Please design the cross frame between the camera bay and the battery bay of a survey drone; we need 150 a year. Sizes are in mm, x from the centre line, z from the ground.

It is bonded into a hull whose inside half width is 130 at z 303, 117 at 234 and 100 at 197, with the keel at 181. Glass tapes, 20 wide and 0.3 thick, line the keel and the hull's upper edges at z 306, reaching 10 below them. Stay below z 306.

Four things end in it: a battery tray 140 wide (underside z 201.5), a camera plate 100 wide (underside z 235), both 1.5 thick, and two 8 mm tubes at x ±90, z 284. Leads cross at x ±90 to ±104, z 246 to 262.

The camera plate brings 30 N. A foam pad, 130 by 50 and centred at z 273, presses on the rear face with 82 N when the nose hangs down.

The frame has to locate four neighbours and stop the batteries, so one flat sheet will do, doubled behind the foam pad. I take 1.5 mm phenolic laminate, laser-cut, which puts every slot in its place without a jig.

The outline follows the hull with a thin bond gap and ends at z 303. It is notched over the keel tape and at both upper corners, so that it doesn't stand on the tapes.

Tray and camera plate pass through slots 0.5 wider and 0.125 higher than themselves. The tubes get 8.25 holes. Two openings of 26 by 38 take the leads and leave about 8 mm of rim towards the hull.

Behind the foam pad the sheet stays whole: 82 N over 130 by 50 is only 0.013 MPa, but an edge there would cut the foam. In bending, a single sheet is too weak a stop. As a strip 67 high between the tubes, 180 apart, it takes 41 N x (90 - 32.5) = 2,360 N mm, which is 94 MPa where such laminate bears 100 or a little more. Camera plate and hull relieve it, but it still bows by several millimetres. So a second 1.5 mm sheet, 160 by 60 and centred at z 270, is glued all over to the front face; that leaves 26 MPa and about a seventh of the bow. It ends 2 short of the lead openings. Above these the single sheet is 35 high and takes 41 N x 8 = 328 N mm, which is 25 MPa. A further opening of 80 by 16 lies between tray and camera plate.

CAD program (CadQuery, mm):

```python
"""Gimbal frame, drawn flat: x from the centre line, y the height above the ground, z forward from the rear face."""

import math
import cadquery as cq

SIDES = (1, -1)
PLATE = 1.5  # ribs and frames
TAPE = (20, 0.3)
BOND = 0.15  # bond line round a rib
CUT_PLAY = 0.25
POD_WALL, POD_END = 0.9, 1062
POD = [(0, 10, 252, 244), (12, 35, 255, 233), (35, 61, 260, 217), (80, 90, 270, 200), (150, 116, 287, 187), (240, 132, 307, 180), (340, 140, 331, 179),
       (446, 146, 355, 179), (560, 146, 357, 179), (700, 140, 357, 179), (780, 128, 347, 179), (860, 107, 335, 192), (960, 78, 319, 229), (1030, 54, 308, 254), (POD_END, 38, 303, 265)]
FRAMES = (108, 237.5, 461.5, 691, 838, 985)
TRAY_Z, GIMBAL_PLATE_Z = 201.5, 235
LONGERON = (90, 284)
LONGERON_D = 8
PACK = (140, 150, 100)
LINING = POD_WALL + BOND  # the depth of what is bonded into the shells
DOUBLER, DOUBLER_Z = (160, 60), 270  # the second sheet, which stiffens the frame behind the packs' foam pad


def sin(angle):
    return math.sin(math.radians(angle))


def cos(angle):
    return math.cos(math.radians(angle))


def faired(rows, at):
    """The sizes at a place, on curves through the rows that never overshoot them."""
    at = min(max(at, rows[0][0] - 0.3), rows[-1][0] + 0.3)
    k = min(max(sum(r[0] <= at for r in rows) - 1, 0), len(rows) - 2)

    def slope(i, j):
        p, q = ((rows[n + 1][j] - rows[n][j]) / (rows[n + 1][0] - rows[n][0]) for n in (max(i - 1, 0), min(i, len(rows) - 2)))
        return 2 * p * q / (p + q) if p * q > 0 else 0

    h = rows[k + 1][0] - rows[k][0]
    t = (at - rows[k][0]) / h
    return [(1 + 2 * t) * (1 - t) ** 2 * rows[k][j] + t * (1 - t) ** 2 * h * slope(k, j) + t * t * (3 - 2 * t) * rows[k + 1][j] + t * t * (t - 1) * h * slope(k + 1, j) for j in range(1, len(rows[0]))]


def within(size, at, wall):
    """What is left of a size that changes along a shell, inside its wall."""
    return min(size(at + wall * sin(a)) - wall * cos(a) for a in range(-80, 81, 5))


def bezier(points, t):
    n = len(points) - 1
    return sum(math.comb(n, k) * t ** k * (1 - t) ** (n - k) * p for k, p in enumerate(points))


def place_on(points, axis, value):
    """Where a Bezier curve has this first or second coordinate."""
    low, high, rising = 0, 1, points[-1][axis] > points[0][axis]
    for _ in range(20):
        t = (low + high) / 2
        low, high = (t, high) if (bezier([p[axis] for p in points], t) < value) == rising else (low, t)
    return t


def curve_at(points, axis, value):
    return [bezier([p[j] for p in points], place_on(points, axis, value)) for j in (0, 1)]


def inset(points, walls):
    """The points of the Bezier curve that runs a wall further to the right; walls: where it faces along u, and along v."""
    outer, last = [complex(*p) for p in points], len(points) - 1
    tangents = [bezier([b - a for a, b in zip(outer, outer[1:])], k / last) for k in range(last + 1)]
    shifts = [0j] * len(points)
    for k, tangent in list(enumerate(tangents)) * 12:
        normal = -1j * tangent / abs(tangent)
        shifts[k] += normal * (walls[0] * normal.real ** 2 + walls[1] * normal.imag ** 2 - (bezier(shifts, k / last) / normal).real)
    return [((p + s).real, (p + s).imag) for p, s in zip(outer, shifts)]


def hull_curve(y, wall):
    """From a little above the chine down to the keel."""
    width, chine, keel = faired(POD, y)
    depth, square = chine - keel, (width / max(row[1] for row in POD)) ** 4
    above, lean, fall = 1 + 0.04 * depth, min(0.16, 0.2 * width / depth), (0.7 + 0.12 * square) * depth
    bilge = width - lean * depth
    curve = [(width + lean * above, chine + above), (width - lean * fall, chine - fall), (bilge * (0.97 + 0.03 * square), keel + 0.016 * width + 0.03 * depth * (1 - square)),
             (bilge * (0.7 + 0.12 * square), keel + 0.011 * width), (0, keel)]
    curve = inset(curve, (width - within(lambda v: faired(POD, v)[0], y, wall), -keel - within(lambda v: -faired(POD, v)[2], y, wall)))
    return [*curve[:-1], (0, curve[-1][1])]


def slot(width, length, radius, x=0, y=0):
    return cq.Workplane("XY", origin=(x, y, 0)).rect(width, length).extrude(PLATE).edges("|Z").fillet(radius)


def opening(half, z0, z1, x=0):
    return slot(2 * half, z1 - z0, 4, x, (z0 + z1) / 2)


def strip(u, v):
    return cq.Workplane("XY").moveTo((u[0] + u[1]) / 2, (v[0] + v[1]) / 2).rect(u[1] - u[0], v[1] - v[0]).extrude(PLATE)


def mortise(half, z):
    """For a tray or deck that passes through a frame."""
    return strip((-half - CUT_PLAY, half + CUT_PLAY), (z, z + PLATE + CUT_PLAY / 2))


def seam_notches(frame, y):
    """Where the tapes behind keel and chines cross a frame."""
    (width, depth), (half, chine, _) = TAPE, faired(POD, y)
    floor = max(curve_at(hull_curve(at, LINING), 0, width / 2)[1] for at in (y, y + PLATE))
    chine_notch = strip((half - 12, 200), (chine - width / 2 - 3, 400))
    return (
        frame
        .cut(strip((-width / 2 - 0.5, width / 2 + 0.5), (100, floor + depth + 0.4)))
        .cut(chine_notch)
        .cut(chine_notch.mirror("YZ"))
    )


def pod_frame():
    """The packs' front stop; trays pass through it."""
    y = FRAMES[1]
    chine = faired(POD, y)[1]
    side = hull_curve(y, POD_WALL + BOND / 3)
    frame = (
        cq.Workplane("XY")
        .bezier(side)
        .bezier([(-x, z) for x, z in side[::-1]])
        .close()
        .extrude(PLATE)
        .intersect(strip((-200, 200), (100, chine - 3)))
        .cut(mortise(PACK[0] / 2, TRAY_Z))
        .cut(opening(40, 211, 227))
        .cut(mortise(50, GIMBAL_PLATE_Z))
    )
    for s in SIDES:
        longeron_hole = cq.Workplane("XY").moveTo(s * LONGERON[0], LONGERON[1]).circle((LONGERON_D + CUT_PLAY) / 2).extrude(PLATE)
        cable_way = opening(13, 230, 268, s * 95)
        frame = frame.cut(longeron_hole).cut(cable_way)
    return seam_notches(frame, y)


def make_gimbal_frame():
    """The second sheet is glued all over to the front face."""
    return pod_frame().union(slot(*DOUBLER, 4, 0, DOUBLER_Z).translate((0, 0, PLATE)))


result = make_gimbal_frame()
```
